A pool robot shows its status through a window in its nose. This tub keeps the light and radio board dry behind it.
- A clear polycarbonate lens, 30 × 70 mm, closes the tub from above and is welded on. Its locating tongue is 25.7 × 65.7 mm and 1.2 mm deep. The joint plane is the datum.
- Board: 23 × 62 × 1.6 mm, two screws of 2.9 mm, 54 mm apart on the long middle line. Its lights should sit within 6 mm of the joint.
- Lead: leaves to the rear, 14 mm right of the middle, through an M8 gland with a nut 11 mm across flats and 2.8 mm high.
- A foam block lies 24 mm below the joint.
- Watertight at 3 m, 30 kPa, in chlorinated water.
- 20,000 a year.

The lens is polycarbonate, so the tub is too: like materials weld into one watertight body. It is injection moulded with 2 mm walls. At 3 m the floor, 25.3 mm wide inside, sees about 0.5 × 0.03 × (25.3 / 2)² = 2.4 MPa, which is little for this plastic.

The tub is 23 mm deep, 1 mm short of the foam. Two posts hold the board 17 mm above the outside of the floor, which puts its face 4.4 mm under the joint.

The gland's hole lies 9 mm up the rear wall. There its nut, 12.7 mm over the corners, fits between floor and board. A slide forms this hole, the only feature across the pull. The walls taper toward the floor, and the floor's outer edge is rounded.

CAD program (build123d, mm):

```python
"""Light capsule.

Z = 0 is the outside of the floor, and the joint with the lens is at Z = 23. +X points to the nose, +Y to the left.
The heights in CAPSULE_Z, PANEL_Z and PANEL_LEAD are those in the whole robot, 164 more.
"""

import math
from build123d import *

DOWN = (0, 0, -1)
DRAFT = 1
FINE_DRAFT = 0.6  # ribs, bosses and bores
ROOT_R = 0.6
PILOT = {"large": 3.3, "medium": 2.8, "small": 2.3}
BOSS = {"large": 8.5, "medium": 7.2, "small": 6.2}
GLANDS = {"battery": (12, 8, 22, 15, 4), "panel": (8, 6, 15, 11, 2.8)}  # thread, its length, height, across flats, height of the nut
CAPSULE = (30, 70)
CAPSULE_Z = (164, 187)
CAPSULE_WALL = 2
PANEL_Z = 181
PANEL_HOLES = [(0, -27), (0, 27)]
PANEL_LEAD = (-14, 173)


def tan(angle):
    return math.tan(math.radians(angle))


def rod(start, way, d, length, draft=0.0):
    """A round bar that narrows by its draft on its way."""
    plane = Plane(start, z_dir=way)
    return Solid.make_cone(d / 2, d / 2 - length * tan(draft), length, plane) if draft else Solid.make_cylinder(d / 2, length, plane)


def post(x, y, z0, z1, d, draft=FINE_DRAFT):
    """An upright rod, d across at z0."""
    return rod((x, y, z0), (0, 0, z1 - z0), d, abs(z1 - z0), draft)


def pilot(start, way, size, depth):
    """The drafted hole for a thread-forming screw."""
    return rod(start, way, PILOT[size] + min(depth, 15) * tan(FINE_DRAFT), depth, FINE_DRAFT)


def rounded(x0, x1, y0, y1, r, z):
    corners = Wire.make_polygon([(x0, y0, z), (x1, y0, z), (x1, y1, z), (x0, y1, z)])
    return corners.fillet_2d(r, corners.vertices()) if r else corners


def pad(x0, x1, y0, y1, r, z0, z1, draft=DRAFT):
    """A rounded block, as given at z0, that narrows by its draft toward z1."""
    s = abs(z1 - z0) * tan(draft)
    return Solid.make_loft([rounded(x0, x1, y0, y1, r, z0), rounded(x0 + s, x1 - s, y0 + s, y1 - s, r and r - s, z1)], ruled=True)


def capsule_body(inset):
    x, y = CAPSULE[0] / 2 - inset, CAPSULE[1] / 2 - inset
    tub = pad(-x, x, -y, y, 5 - inset, CAPSULE_Z[1] - CAPSULE_Z[0], inset)
    return tub.fillet(1.5 * CAPSULE_WALL - inset, tub.edges().group_by(Axis.Z)[0])


with BuildPart() as tub:
    add(capsule_body(0))
    add(capsule_body(CAPSULE_WALL), mode=Mode.SUBTRACT)
    add([post(x, y, 1, PANEL_Z - CAPSULE_Z[0], BOSS["small"]) for x, y in PANEL_HOLES])
    fillet(tub.edges(Select.NEW), ROOT_R)
    add([pilot((x, y, PANEL_Z - CAPSULE_Z[0]), DOWN, "small", PANEL_Z - CAPSULE_Z[0] - 2.2) for x, y in PANEL_HOLES] + [rod((-CAPSULE[0] / 2, PANEL_LEAD[0], PANEL_LEAD[1] - CAPSULE_Z[0]), (1, 0, 0), GLANDS["panel"][0] + 0.2, CAPSULE_WALL + 0.5)], mode=Mode.SUBTRACT)

result = tub.part
```
